- A pivot for a drumstick's holder, standing inward from a side plate.
- Datum: the plate's inner face. The plate is 1.5 mm thick with a 7.2 mm hole.
- A 2 mm strap with a 7.0 mm bore lies on that face. The post must hold it firmly and on centre.
- Outside the plate lies a frame leg, 3.2 mm thick with a 5.5 mm hole. It is to be clamped at this same point.
- The holder's hub has a 5 mm bore and is 13 mm long; its middle is 24 mm from the datum. It swings about 12°, up to 240 times a minute, and must come off for service.
- Side load at the hub: about 11 N, from a spring and from the stop on which the holder rests.
- Grease, no seals. Yearly need: 4,000.

One post can pivot the holder, centre the strap and anchor the frame leg. It is turned from 10 mm hexagon bar, so a spanner can hold it while an M5 bolt comes in from outside.

A 7.05 mm spigot is pressed into the strap and pilots in the plate. At 3.3 mm long it ends 0.2 mm short of the plate's outer face, so the bolt clamps leg, plate and strap against the hexagon and not against the spigot. The thread is 10 mm deep.

The hexagon is 15.3 mm high and sets the hub's position. Beyond it the journal is 4.94 mm across, with a clip groove 13.4 mm from the shoulder, which leaves 0.4 mm of play. At the journal's root 11 N × 6.7 mm gives only 6 MPa. Paint covers the hexagon, while journal and spigot are masked.

CAD program (CadQuery, mm):

```python
"""Stick post. The hexagon's shoulder is on z = 0, where it meets the strap, 2 mm inward of the plate's inner face; z points inward, to the journal."""

import math
import cadquery as cq

PITCH = {3: 0.5, 4: 0.7, 5: 0.8, 6: 1.0, 7: 0.75, 8: 1.0}
CLIP_GROOVE = 4
GROOVE_W = 0.8
END_PLAY = 0.2
EDGE = 0.4  # chamfer on turned ends
PLATE_T = 1.5
PLATE_OUT = 43
PLATE_IN = PLATE_OUT - PLATE_T
PIVOT_D = 5
PIVOT_PLAY = 0.06
LEVER_POST_FLATS = 10
POST_TIP = 2
STICK_Y = 17.5
HOLDER_HUB = 6.5
STRAP_T = 2
SPIGOT_D = 7
SPIGOT_LONG = 3.3
SPIGOT_GRIP = 0.05
STICK_POST_H = PLATE_IN - STRAP_T - STICK_Y - HOLDER_HUB - END_PLAY


def groove_outline(radius, start, root=CLIP_GROOVE):
    return [(radius, start), (root / 2, start), (root / 2, start + GROOVE_W), (radius, start + GROOVE_W)]


def journal_outline(shoulder, hub):
    """From a post's shoulder over its journal and clip groove to the axis."""
    r, groove = (PIVOT_D - PIVOT_PLAY) / 2, shoulder + hub + 2 * END_PLAY
    tip = groove + GROOVE_W + POST_TIP
    return [(r, shoulder), *groove_outline(r, groove), (r, tip - EDGE), (r - EDGE, tip), (0, tip)]


def tap_drilled(thread, tapped):
    return tapped + 1.5 * PITCH[thread] + 0.1


SPIGOT = [((SPIGOT_D + SPIGOT_GRIP) / 2 - inset, z) for inset, z in ((EDGE, -SPIGOT_LONG), (0, EDGE - SPIGOT_LONG), (0, 0))]
STICK_POST_TAP = 10
flats = LEVER_POST_FLATS
height = STICK_POST_H
hub = 2 * HOLDER_HUB
thread = 5
tapped = STICK_POST_TAP

corner, flat, end = flats / math.sqrt(3), flats / 2, -SPIGOT_LONG
core = (thread - PITCH[thread]) / 2
drilled = end + tap_drilled(thread, tapped)
bore = [
    (0, drilled + 0.6 * core),
    (core, drilled),
    (core, end + tapped),
    (thread / 2, end + tapped),
    (thread / 2, end),
]
body = [(flat, 0), (corner + 0.1, EDGE), (corner + 0.1, height - EDGE), (flat, height)]

hexagon = cq.Workplane("XY").polygon(6, 2 * corner).extrude(4 * (height + hub), both=True)
result = (
    cq.Workplane("XZ")
    .polyline(bore + SPIGOT + body + journal_outline(height, hub))
    .close()
    .revolve(360, (0, 0, 0), (0, 1, 0))
    .intersect(hexagon)
)
```
